A small oil canister hangs beside a gearbox on a single straight pipe, and you are designing the pipe. It joins two compression unions for 8 mm tube. Their mouths face each other 34 mm apart, and the tube seats 7 mm deep in each. Cutting rings bite into its outside.

Nothing else supports the canister. Its centre is 120 mm from the gearbox-side mouth, and it weighs under 1 kg full. People will lean on it or knock it, so allow 90 N there, across the pipe. Oil only seeps to and fro, without pressure. The pipe is in the open in a factory hall and shouldn't rust. 2,000 a year.

The pipe is really a bracket that happens to carry oil, so strength sets the wall. At the gearbox-side union the knock makes 90 x 120 = 10,800 N mm. A tube 8 mm outside with a 2 mm wall has a section modulus of 47 mm³, which gives 230 MPa against a yield of 355. A 1 mm wall would see about 315 MPa, with the cutting ring's notch on top. The 4 mm bore that remains is enough for oil that only seeps.

The length is 34 mm plus 7 mm at each end, 48 mm. It is sawn from steel hydraulic tube in grade E355, square at both ends so that it seats in the unions, and deburred. The commoner E235 yields at 235 MPa, which leaves almost nothing in hand over the knock's 230. The tube is bought zinc-plated, 8 µm thick on the outside, which protects the steel at a cut. Copper plating keeps off rust only while it is unbroken, and the cutting rings break it at both ends. Beside copper the bared steel rusts faster, just where the knock bends the pipe hardest. The sawn ends stay bare, but they sit inside the unions, in the oil. With no bends and no threads, nothing else needs making.

The part in CadQuery (millimetres):

```python
"""Oil pipe."""

import cadquery as cq

PIPE_D = 8  # hydraulic tube in E355, with 0.008 of zinc on the outside
PIPE_WALL = 2
PIPE_L = 48

result = (
    cq.Workplane("XY")
    .circle(PIPE_D / 2)
    .circle(PIPE_D / 2 - PIPE_WALL)
    .extrude(PIPE_L)
)
```
